- Anchors the rear end of the electric actuator that lifts a floor scrubber's brush head. Two lugs work as a pair, one on each side of the actuator's eye.
- Datum: the axis of the actuator's 10 mm pin, which lies across the machine.
- The steel deck's flat underside is 40 mm above the axis, and the lug is fixed there.
- The eye is 27 mm wide and 22 mm across.
- The actuator works at 2,200 N and can reach 3,300 N, pulling or pushing. The pair shares this. Its line runs forward and about 20 degrees downward.
- The place is wet and dirty, under the middle of the machine.
- 800 a year.

Each lug takes half the peak force, 1,650 N, at 40 mm below the deck. A flat plate of 8 mm S235 does this, laser-cut and welded on edge to the deck.

The plate widens from the pin to an 80 mm foot. The level part of the force, about 1,550 N, bends the foot with 62 N m. Its section modulus is 8 × 80² / 6 = 8,530 mm³, so the stress is only 7 MPa. Under the pin the pressure is 1,650 / (8 × 10) = 21 MPa.

The lower edge lies 18 mm below the axis, with 14 mm corner radii, which leaves 13 mm of steel below the hole. The hole is drilled to 10.2 mm, so the 10 mm pin goes in by hand with little play. Powder coat protects the plate after welding, and the hole is masked to keep its size.

CAD program (CadQuery, mm):

```python
"""Actuator lug.

Drawn where it sits along the machine: y runs to the rear, z is the height above the floor, and the pin's axis lies at y = 640, z = 392.
The plate reaches from x = 0 to x = 8.
"""

import cadquery as cq

SIDE = "YZ"  # sketch in (y, z), depth along x

DECK_TOP, DECK_T = 440, 8
DECK_UNDER = DECK_TOP - DECK_T
LUG_T = 8
LIFT_ANCHOR = (640, 392)
PIN_HOLE = 10.2

y, z = LIFT_ANCHOR
lug = (
    cq.Workplane(SIDE)
    .polyline([(y - 30, DECK_UNDER), (y - 18, z - 18), (y + 18, z - 18), (y + 50, DECK_UNDER)])
    .close()
    .extrude(LUG_T)
    .edges("|X")
    .edges("<Z")
    .fillet(14)
    .faces(">X")
    .workplane(origin=(LUG_T, y, z))
    .hole(PIN_HOLE)
)

result = lug
```
